- Sits on top of a tilting lamp shade, leads the cord in, and takes any pull on it so that the wires in the lamp holder stay unloaded.
- Datum: the shade's flat top, 41 mm across, with a 10.4 mm hole.
- Below the datum, in order: 1 mm sheet, a 0.9 mm toothed washer, a 3 mm nut M10x1, and the lamp holder, whose M10x1 entry is 10 mm deep.
- Cord: 6 mm over its braid. It should be squeezed to 5 mm by an M4 x 8 nylon grub screw on the side toward the wall, out of sight.
- A push-in bush guards the cord's entry: shank 7.5 mm across and 8 mm long, flange 9.5 mm.
- Room above the datum: 30 mm, since this part swings toward the yoke as the shade tilts.
- Visible, dark, indoors; 2,000 a year.

One turned piece can guide the cord, clamp it and carry the holder. I make it from 11SMnPb30 free-cutting steel, drill and tap it across for the screw, and blacken it.

Below the top, the M10x1 spigot is 14 mm long. Sheet, washer and nut use 4.9 mm, so 9.1 mm goes into the holder. It stops 0.9 mm short of the entry's full depth, which lets the holder lock against the nut and not turn with the bulb.

Above, the body is 19 mm across. That is set by the screw: with the cord squeezed to 5 mm in the 7.5 mm bore, the outer end of the 8 mm screw lies 9.25 mm from the centre, just below the surface. It sits 6 mm above the shade, clear of the bush, which comes down to 12 mm.

The body is 20 mm high. Its upper 7.5 mm taper to 10.5 mm, just wider than the bush's flange, which gives the swinging cord more room.

The part in CadQuery (millimetres):

```python
"""Cord grip."""

import cadquery as cq

EDGE = 0.3
LAMP_THREAD = 10
LAMP_PITCH = 1
LAMP_BORE = 7.5
CORD_SCREW = 4
GRIP_D, GRIP_H, GRIP_CONE, GRIP_TOP_D = 19, 20, 7.5, 10.5
GRIP_SPIGOT, GRIP_SCREW_Z = 14, 6

grip = (
    cq.Workplane("XZ")
    .polyline([
        (LAMP_BORE / 2, -GRIP_SPIGOT),
        (LAMP_THREAD / 2 - LAMP_PITCH / 2, -GRIP_SPIGOT),
        (LAMP_THREAD / 2, -GRIP_SPIGOT + LAMP_PITCH / 2),  # M10x1
        (LAMP_THREAD / 2, 0),
        (GRIP_D / 2 - EDGE, 0),
        (GRIP_D / 2, EDGE),
        (GRIP_D / 2, GRIP_H - GRIP_CONE),
        (GRIP_TOP_D / 2, GRIP_H),
        (LAMP_BORE / 2, GRIP_H),
    ])
    .close()
    .revolve(360, (0, 0), (0, 1))
)

# tapped for the cord screw, toward the wall
screw_hole = (
    cq.Workplane("XZ", origin=(0, 0, GRIP_SCREW_Z))
    .circle(CORD_SCREW / 2)
    .extrude(GRIP_D)
)

result = grip.cut(screw_hole)
```
